Top half of a palm-sized quadcopter's body. Datum: the craft's centre on the seam with the bottom half; z up, nose toward -y, mm.

1. The rim matches the bottom half: body 58 x 33; four diagonal arms, 6 wide at their narrowest, with pods 12 wide reaching 57 from the centre.
2. The bottom half has round seats, 3.4 across and 0.6 deep, at (±17.2, ±20.4), and slots 3.1 x 3.4, 1.4 deep, on the diagonals at 54.4. Screws 1.4 x 4 rise through their 0.8 floors.
3. Hold and cool four upright motors, 7.0 across, at (±34, ±34), tops at z 6.8. Each lifts 0.18 N.
4. Propeller hubs start at z 9.5; leave 0.8 beneath for a lever.
5. Cover a circuit board and its aerial, up to z 6.8. Its lamps shine up at (±10.2, 12.7).
6. Share 10 N, up or down, at each motor.
7. 60,000 a year.

The motors decide most of this shell. Each gets a sleeve 9 mm across with a 7.2 mm bore. Four ribs near the top narrow it to 6.8 mm and crush on the can, and a lip with a 5.6 mm opening keeps the motor from pulling out. The sleeve ends at z 8.5, which leaves 1 mm under the hub.

Two windows a sleeve let air reach the can. Their edges lean 3 degrees, so the mould halves close on each other there and no slide is needed.

I mould it in ABS with a 1 mm wall and a skin that leans 2.5 degrees. The arms are hollow and close into boxes on the bottom half. They run into the body with a 4 mm radius, and the sleeves into the pods with 1.5 mm.

Eight bosses with 1.1 mm pilot holes take the screws. Their 3 mm ends stand below the seam as spigots in the seats. Two 1.4 mm holes let the lamps show. The ridge and raised lines are styling.

The part in FreeCAD (millimetres):

```python
"""Upper shell."""

import math
import FreeCAD as App
import Part
from FreeCAD import Vector

MOTOR_PITCH = 68
MOTOR_R = MOTOR_PITCH / math.sqrt(2)
WALL = 1.0
DRAFT = 1.0
SHUT_OFF = 3  # the lean of a window's edges, along which the halves of the mould shut on each other
PLAY = 0.2  # between a moulding and what lies loose in it
SKIN_DRAFT = 2.5
SKIRT = 0.3  # each loft runs this far past the seam, and is trimmed there
HULL = [(-29.2, 1.6, 0.6, 0.5, 0.8, 0.05, 2.4), (-29, 4.4, 2, 1.3, 2, 0.1, 2.6), (-28.5, 6.8, 3.6, 2, 3, 0.2, 2.8), (-28, 8, 4.5, 2.4, 3.5, 0.3, 3),
        (-27, 9.6, 5.7, 2.8, 3.9, 0.4, 3), (-26, 10.5, 6.4, 3, 4, 0.5, 3), (-24, 11.8, 7.3, 3, 4.1, 0.6, 2.8), (-20, 13.6, 8.6, 3, 4.2, 0.7, 2.6),
        (-16, 14.7, 9.6, 3, 4.3, 0.8, 2.3), (-8, 15.9, 10.6, 4.4, 4.5, 0.8, 2.3), (0, 16.5, 11, 5, 4.6, 0.8, 2.3), (4, 16.6, 11, 5, 4.7, 0.8, 2.3),
        (10, 16.4, 10.5, 4.4, 4.9, 0.9, 2.3), (15, 15.6, 9.4, 3.4, 5.2, 1, 2.4), (19, 13.9, 7.9, 3, 5.5, 1, 2.4), (22, 11.8, 6.2, 3, 5.7, 1.1, 2.4),
        (24, 9.2, 4.8, 2.9, 5.6, 1.1, 2.6), (26, 5.6, 3.9, 2.7, 3.9, 0.8, 3), (27.5, 2.9, 3.2, 2.4, 1.8, 0.5, 3.1),
        (28.4, 1.2, 2.6, 2, 0.6, 0.2, 3.2), (28.85, 0.35, 2.1, 1.6, 0.15, 0.05, 3.2)]
POD = [(38, 3.1, 3, 3, 2.6, 2.3, 2.3), (40, 3.2, 3.1, 3, 2.7, 2.2, 2.2), (42, 3.8, 3.7, 3.1, 3, 2.1, 2.1), (44, 4.8, 4.7, 3.3, 3.4, 2.1, 2.1),
       (46, 5.7, 5.7, 3.4, 3.7, 2.1, 2.1), (48, 6.1, 6.1, 3.4, 3.8, 2.1, 2.1), (50, 6.1, 6.1, 3.4, 3.8, 2.1, 2.1), (52, 5.6, 5.6, 3.4, 3.6, 2.2, 2.2),
       (54, 4.7, 4.7, 3.1, 3.2, 2.3, 2.3), (55.5, 3.6, 3.6, 2.6, 2.7, 2.4, 2.4), (56.5, 2.4, 2.4, 1.9, 1.9, 2.4, 2.4), (57, 1.3, 1.3, 1, 1, 2.3, 2.3),
       (57.15, 0.4, 0.4, 0.2, 0.2, 2.2, 2.2)]
TAIL_ARM = [(14, 11, 6, 6, 2.4, 2.8, 2.3), (18, 11.5, 4.7, 5.7, 2.4, 3, 2.3), (20, 11.4, 4, 5.4, 2.4, 3, 2.3), (22, 10.5, 3.6, 5, 2.4, 3, 2.3),
            (24, 8.8, 3.3, 4.7, 2.4, 3, 2.3), (26, 7, 3.2, 4.3, 2.5, 2.9, 2.3), (28, 5.7, 3.1, 4, 2.5, 2.8, 2.3), (30, 4.8, 3.1, 3.7, 2.5, 2.6, 2.3),
            (32, 4.1, 3.1, 3.4, 2.5, 2.5, 2.3), (34, 3.6, 3, 3.2, 2.5, 2.4, 2.3), (36, 3.2, 3, 3.1, 2.5, 2.3, 2.3), *POD]
NOSE_ARM = [(13, 9, 6.3, 6.6, 2.4, 3, 2.2), (18, 11, 4.8, 6.4, 2.4, 3.2, 2.2), (20, 11.6, 4.1, 6, 2.4, 3.3, 2.2), (22, 11.8, 3.6, 5.5, 2.4, 3.3, 2.2),
            (24, 11.2, 3.2, 5, 2.4, 3.3, 2.2), (26, 9.4, 3, 4.4, 2.5, 3.2, 2.2), (28, 7.3, 2.9, 4, 2.5, 3, 2.2), (30, 5.9, 2.9, 3.6, 2.5, 2.8, 2.2),
            (32, 4.9, 2.9, 3.3, 2.5, 2.6, 2.2), (34, 4.1, 2.9, 3.1, 2.5, 2.5, 2.2), (36, 3.5, 2.9, 3, 2.5, 2.4, 2.2), *POD]
BLEND = 4  # arms into the hull
CREST = [(0, -25.5, 0.12, 0.03), (0, -23.5, 0.2, 0.2), (0, 0, 0.2, 0.2), (0, 24, 0.2, 0.2), (0, 26.5, 0.12, 0.03)]
RIB = [(8.6, -15.3, 0.15, 0.1), (8.6, -14.8, 0.45, 0.45), (8.6, -12, 0.55, 0.6), (8.5, -5, 0.7, 0.7), (8.4, 2, 0.8, 0.8), (8.3, 8, 0.85, 0.8), (8.1, 12, 0.8, 0.8),
       (7.5, 14.3, 0.7, 0.7), (6.3, 15.4, 0.55, 0.55), (5.2, 15.7, 0.35, 0.35), (4.5, 15.8, 0.15, 0.1)]
EYE_RIM = [(8.6, 1.9, 0.2, 0.15), (9.4, 3, 0.3, 0.35), (10.5, 4.9, 0.35, 0.4), (11.6, 7.5, 0.4, 0.45), (12.2, 10.4, 0.4, 0.45), (12, 13, 0.4, 0.45),
           (11, 14.9, 0.4, 0.45), (9.2, 15.7, 0.35, 0.4), (7.6, 15.7, 0.3, 0.3), (6.3, 15.5, 0.2, 0.15)]
EYE_X, EYE_Y, EYE_D = 10.2, 12.7, 1.4
MOTOR_D = 7
MOTOR_TOP = 6.8
SLEEVE_D, SLEEVE_H, COLLAR_D, COLLAR_H, COLLAR_BORE = 9, 7.8, 7.6, 8.5, 5.6  # the sleeve's wall is 0.9 at least
SLEEVE_FOOT_D, SLEEVE_BLEND = 9.8, 1.5
SOCKET_D, SOCKET_TOP, GRIP_D = MOTOR_D + 0.2, MOTOR_TOP + PLAY, MOTOR_D - 0.2  # four crush ribs grip the can
CRUSH_RIB_D, CRUSH_RIB_Z, CRUSH_RIB_LEAD = 0.4, MOTOR_TOP - 1, 0.6  # slim and short, so that the ribs give way and the slotted sleeve doesn't
PORT_W, PORT_H = 2.9, 6.4
SCREW_L = 4
PILOT_D = 1.1
BOSS_D = 3
TIP_ROOM = 0.55
SHELL_SCREW_X, SHELL_SCREW_Y, POD_SCREW_R, POD_BOSS_D = 17.2, 20.4, 54.4, 3.6  # at the root and at the tip of each arm
SHELL_SCREW_Z, POD_SCREW_Z, WELL_FLOOR = -1.4, -2.2, 0.8
ORIGIN, X_AXIS, Y_AXIS, Z_AXIS = Vector(0, 0, 0), Vector(1, 0, 0), Vector(0, 1, 0), Vector(0, 0, 1)
tan = lambda degrees: math.tan(math.radians(degrees))
pair = lambda x, y: [Vector(-x, y, 0), Vector(x, y, 0)]
four = lambda x, y: pair(x, y) + pair(x, -y)


def placed(shape, places):
    return [shape.translated(place) for place in places]


def around(shape, r):
    """Four copies on the diagonals, r from the middle."""
    return [shape.translated(Vector(0, r, 0)).rotated(ORIGIN, Z_AXIS, angle) for angle in (45, 135, 225, 315)]


def even(rows, count):
    """Rows at even steps, on curves that pass through the given ones without overshooting."""
    steps = [math.hypot(b[0] - a[0], max(abs(v - u) for u, v in zip(a[1:4], b[1:4]))) for a, b in zip(rows, rows[1:])]
    rates = [[(v - u) / h for u, v in zip(a, b)] for a, b, h in zip(rows, rows[1:], steps)]
    slopes = [rates[0], *([2 * p * q / (p + q) if p * q > 0 else 0 for p, q in zip(a, b)] for a, b in zip(rates, rates[1:])), rates[-1]]
    out = []
    for i in range(count):
        s, k = i * sum(steps) / (count - 1), 0
        while k < len(steps) - 1 and s > steps[k]:
            s, k = s - steps[k], k + 1
        t, h = s / steps[k], steps[k]
        out.append([(1 + 2 * t) * (1 - t) ** 2 * a + t * (1 - t) ** 2 * h * p + t * t * (3 - 2 * t) * b + t * t * (t - 1) * h * q
                    for a, b, p, q in zip(rows[k], rows[k + 1], slopes[k], slopes[k + 1])])
    return out


def inside(rows, sizes, start, end):
    """The rows of the room behind a wall: the first sizes of each row drawn in by WALL, from start to end."""
    fine = even(rows, 400)
    drawn_in = lambda at, i: min(r[i] - math.sqrt(WALL ** 2 - (r[0] - at) ** 2) for r in fine if abs(r[0] - at) < WALL)
    return [[r[0], *(drawn_in(r[0], i) for i in range(1, sizes + 1)), *r[sizes + 1:]] for r in fine[::8] if start <= r[0] <= end]


def flank(half, high, fullness, stop=0.0, count=6):
    """Points from the rim at x = half up to x = stop on a drafted superellipse, and the tangents at both ends."""
    high += SKIRT
    lean = min(tan(SKIN_DRAFT) * high, 0.3 * half)
    top, power = math.acos((stop / (half - lean)) ** (fullness / 2)), 2 / fullness
    rise = [(math.sin(top * k / 300) ** power, max(math.cos(top * k / 300), 0) ** power) for k in range(301)]
    fine = [Vector((half - lean * up) * out, high * up / rise[-1][0] - SKIRT, 0) for up, out in rise]
    run = [0.0]
    for a, b in zip(fine, fine[1:]):
        run.append(run[-1] + (b - a).Length)
    points = [fine[0]]
    for k in range(1, count):
        s = run[-1] * k / count
        i = max(j for j in range(300) if run[j] <= s)
        points.append(fine[i] + (fine[i + 1] - fine[i]) * ((s - run[i]) / (run[i + 1] - run[i])))
    points.append(fine[-1])
    ways = [way * (run[-1] / count / way.Length) for way in (Vector(-lean, high, 0), fine[-1] - fine[-2])]
    return points, ways


def flipped(points):
    return [Vector(-p.x, p.y, 0) for p in points[::-1]]


def curve(points, ways):
    """A cubic spline through points at whole parameters, with the given tangents at its ends."""
    near, far = points[0] + ways[0] * (1 / 3), points[-1] - ways[1] * (1 / 3)
    values = [p * 6 for p in points[1:-1]]
    values[0] = values[0] - near * 1.5
    values[-1] = values[-1] - far * 1.5
    pivots = [3.5] + [4.0] * (len(values) - 2) + [3.5]
    for i in range(1, len(values)):
        values[i] = values[i] - values[i - 1] * (1 / pivots[i - 1])
        pivots[i] -= 1 / pivots[i - 1]
    poles = [values[-1] * (1 / pivots[-1])]  # from the last to the first
    for i in range(len(values) - 2, -1, -1):
        poles.append((values[i] - poles[-1]) * (1 / pivots[i]))
    last = len(points) - 1
    spline = Part.BSplineCurve()
    spline.buildFromPolesMultsKnots([points[0], near, *poles[::-1], far, points[-1]], [4] + [1] * (last - 1) + [4],
                                    [float(k) for k in range(last + 1)], False, 3)
    return spline.toShape()


def arch(left, right, high, fullness):
    """A round-backed section that stands on the seam."""
    (a, a_ways), (b, b_ways) = flank(right, high, fullness[1]), flank(left, high, fullness[0])
    points = a + flipped(b)[1:]
    return Part.Wire([curve(points, [a_ways[0], flipped(b_ways)[1] * -1]), Part.makeLine(points[-1], points[0])])


def canopy(half, high, band, ridge, fullness):
    """The canopy's section: two round flanks, and two flat bands that meet in the ridge."""
    points, ways = flank(half, high, fullness, band, 7)
    other, crest = flipped(points), Vector(0, high + ridge, 0)
    return Part.Wire([curve(points, ways), Part.makeLine(points[-1], crest), Part.makeLine(crest, other[0]),
                      curve(other, [way * -1 for way in flipped(ways)]), Part.makeLine(other[-1], points[0])])


def upright(section, place, angle=0):
    """A section stood up at a place, and turned about z."""
    section.Placement = App.Placement(place, App.Rotation(Z_AXIS, angle) * App.Rotation(X_AXIS, 90))
    return section


def above(shape, z):
    return shape.common(Part.makeBox(200, 200, 50, Vector(-100, -100, z))).Solids[0]


def lofted(sections, past):
    """A solid through the sections, trimmed so far past the seam."""
    return above(Part.makeLoft(sections, True, False, False, 8), -past)


def hull(hollow=False):
    rows = even(inside(HULL, 3, -28.1, 26.6) if hollow else HULL, 36)
    return lofted([upright(canopy(half, high, min(band, 0.7 * half), ridge, fullness), Vector(0, y, 0))
                   for y, half, high, _, band, ridge, fullness in rows], SKIRT / 3)


def arm(rows, hollow):
    rows = even(inside(rows, 4, 0, 55.8) if hollow else rows, 36)
    return lofted([upright(arch(left, right, high, fullness), Vector(r / math.sqrt(2), r / math.sqrt(2), 0), -45)
                   for r, left, right, high, _, *fullness in rows], SKIRT * 2 / 3)


def skin(body, hollow=False):
    """Hull, arms and pods of the shell as a solid; with hollow, the room inside its wall."""
    arms = [arm(TAIL_ARM, hollow), arm(NOSE_ARM, hollow).mirror(ORIGIN, Y_AXIS)]
    part = body.fuse(arms + [one.mirror(ORIGIN, X_AXIS) for one in arms])
    if hollow:
        return part
    part = above(part, 0)
    roots = [e for e in part.Edges
             if abs(e.CenterOfMass.x) > 8 and 10 < abs(e.CenterOfMass.y) < 25 and e.CenterOfMass.z > 1]
    return part.makeFillet(BLEND, roots)


def bead(body, rows, count=24):
    """A raised line on the canopy: arches lofted along a path that lies on it."""
    rows, sections = even(rows, count), []

    def height(x, y):
        x += 0.001  # just beside the ridge
        return max(v.Z for v in body.common(Part.makeLine(Vector(x, y, 1), Vector(x, y, 30))).Vertexes)

    for k, (x, y, half, high) in enumerate(rows):
        after, before = rows[min(k + 1, len(rows) - 1)], rows[max(k - 1, 0)]
        along = Vector(after[0] - before[0], after[1] - before[1], 0)
        side = along.cross(Z_AXIS) * (half / along.Length)
        left, right = (Vector(p.x, p.y, height(p.x, p.y)) for p in (Vector(x, y, 0) - side, Vector(x, y, 0) + side))
        crest, sink = Vector(x, y, height(x, y) + high), Vector(0, 0, -0.6)
        points = [left - side * 0.25 + sink, left, crest, right, right + side * 0.25 + sink]
        spline = Part.BSplineCurve()
        spline.interpolate(Points=points, Parameters=[0.0, 0.5, 1.5, 2.5, 3.0])
        sections.append(Part.Wire([spline.toShape(), Part.makeLine(points[-1], points[0])]))
    return Part.makeLoft(sections, True, False, False, 8)


def turned(outline):
    points = [Vector(0, r, z) for r, z in outline]
    return Part.Face(Part.makePolygon(points + points[:1])).revolve(ORIGIN, Z_AXIS, 360)


def pin(d, start, end, draft=DRAFT):
    """A round boss or core pin along z: d across at start, and widening by its draft toward end."""
    return turned([(0, start), (d / 2, start), (d / 2 + tan(draft) * abs(end - start), end), (0, end)])


def pilot(mouth, floor, point):
    """The cored hole for a screw, with its lead-in, between two heights; its last stretch is pointed like the screw."""
    r = PILOT_D / 2
    return turned([(0, mouth - 0.3), (r + 0.2, mouth - 0.3), (r + 0.2, mouth), (r + 0.02, mouth + 0.25),
                   (r - 0.02, floor - point), (0.2, floor), (0, floor)])


def pad(width, length, start, end, draft=DRAFT):
    """A rectangular pad or core along z: width by length at start, and widening by its draft toward end."""
    outlines = []
    for z, wider in ((start, 0), (end, tan(draft) * abs(end - start))):
        x, y = width / 2 + wider, length / 2 + wider
        outlines.append(Part.makePolygon([Vector(-x, -y, z), Vector(x, -y, z), Vector(x, y, z), Vector(-x, y, z), Vector(-x, -y, z)]))
    return Part.makeLoft(outlines, True, True)


def upper_outside():
    """The upper shell before it is hollowed: skin, motor sleeves blended into the pods, crest, ribs and rims of the eyes."""
    body = hull()
    crest, lines = bead(body, CREST, 40), [bead(body, RIB), bead(body, EYE_RIM)]
    r, collar = SLEEVE_D / 2, COLLAR_D / 2
    sleeve = turned([(0, 1), (SLEEVE_FOOT_D / 2, 1), (r, SLEEVE_H), (collar + 0.05, SLEEVE_H), (collar, COLLAR_H), (0, COLLAR_H)])
    for rim, z, radius in ((r, SLEEVE_H, 0.45), (collar, COLLAR_H, 0.4)):
        sleeve = sleeve.makeFillet(radius, [e for e in sleeve.Edges
                                            if abs(e.Length - 2 * math.pi * rim) < 1e-3 and abs(e.CenterOfMass.z - z) < 1e-3])
    part = skin(body).fuse(around(sleeve, MOTOR_R)).Solids[0]
    feet = [e for e in part.Edges
            if abs(e.CenterOfMass.x) > MOTOR_PITCH / 2 - 6 and e.CenterOfMass.z > 1 and e.BoundBox.ZMax < PORT_H]
    part = part.makeFillet(SLEEVE_BLEND, feet)
    part = part.fuse(crest)
    for line in lines:
        part = part.fuse([line, line.mirror(ORIGIN, X_AXIS)])
    return part


def upper_openings():
    """The holes of the eyes and the bores of the collars."""
    eye, bore = pin(EYE_D, 5.5, 12), pin(COLLAR_BORE, SOCKET_TOP, COLLAR_H + 1)
    return placed(eye, pair(EYE_X, EYE_Y)) + around(bore, MOTOR_R)


def shell_pilots():
    """The holes for the screws at the arms' roots and at their tips."""
    root_pilot, pod_pilot = [pilot(head + WELL_FLOOR, head + SCREW_L + TIP_ROOM, 0.6) for head in (SHELL_SCREW_Z, POD_SCREW_Z)]
    return placed(root_pilot, four(SHELL_SCREW_X, SHELL_SCREW_Y)) + around(pod_pilot, POD_SCREW_R)


def upper_room():
    """The hollow of the upper shell, with the motors' sockets and ports, less its bosses."""
    room, r = skin(hull(True), True), SOCKET_D / 2
    motors, roots = four(MOTOR_PITCH / 2, MOTOR_PITCH / 2), four(SHELL_SCREW_X, SHELL_SCREW_Y)
    socket = turned([(0, 0.5), (r + 0.6, 0.5), (r + tan(0.6) * (SOCKET_TOP - 3), 3), (r, SOCKET_TOP), (0, SOCKET_TOP)])
    rib_r, rib_foot = CRUSH_RIB_D / 2, CRUSH_RIB_Z - CRUSH_RIB_LEAD
    crush_rib = turned([(0, rib_foot), (0.05, rib_foot), (rib_r, CRUSH_RIB_Z), (rib_r, SOCKET_TOP + 0.5), (0, SOCKET_TOP + 0.5)])
    port = pad(PORT_W, SLEEVE_D + 0.4, PORT_H, -0.1, draft=SHUT_OFF)
    boss, pod_boss = pin(BOSS_D, SHELL_SCREW_Z + WELL_FLOOR, 5), pin(POD_BOSS_D, -1, 4)
    clearance = Part.makeCylinder(BOSS_D / 2 + 0.5, 1.2, Vector(0, 0, -1.2))  # frees the bosses' ends under the seam
    room = room.fuse(placed(socket, motors))
    room = room.fuse(placed(port, motors))
    room = room.fuse(placed(clearance, roots))
    room = room.cut([rib for one in around(crush_rib, (GRIP_D + CRUSH_RIB_D) / 2) for rib in placed(one, motors)])
    return room.cut(around(pod_boss, POD_SCREW_R) + placed(boss, roots))


def upper_stubs():
    """What stands out under the seam: the ends of the screw bosses, as spigots; those at the roots are cut to shape with the room."""
    blank = Part.makeCylinder(BOSS_D / 2 + 0.3, 1.5, Vector(0, 0, -1))
    spigot = pin(BOSS_D, POD_SCREW_Z + WELL_FLOOR, 0.5)
    return placed(blank, four(SHELL_SCREW_X, SHELL_SCREW_Y)) + around(spigot, POD_SCREW_R)


def make_upper_shell():
    part = upper_outside().fuse(upper_stubs())
    part = part.cut(upper_room())
    part = part.cut(upper_openings())
    return part.cut(shell_pilots())


result = make_upper_shell()
Part.show(result)
```
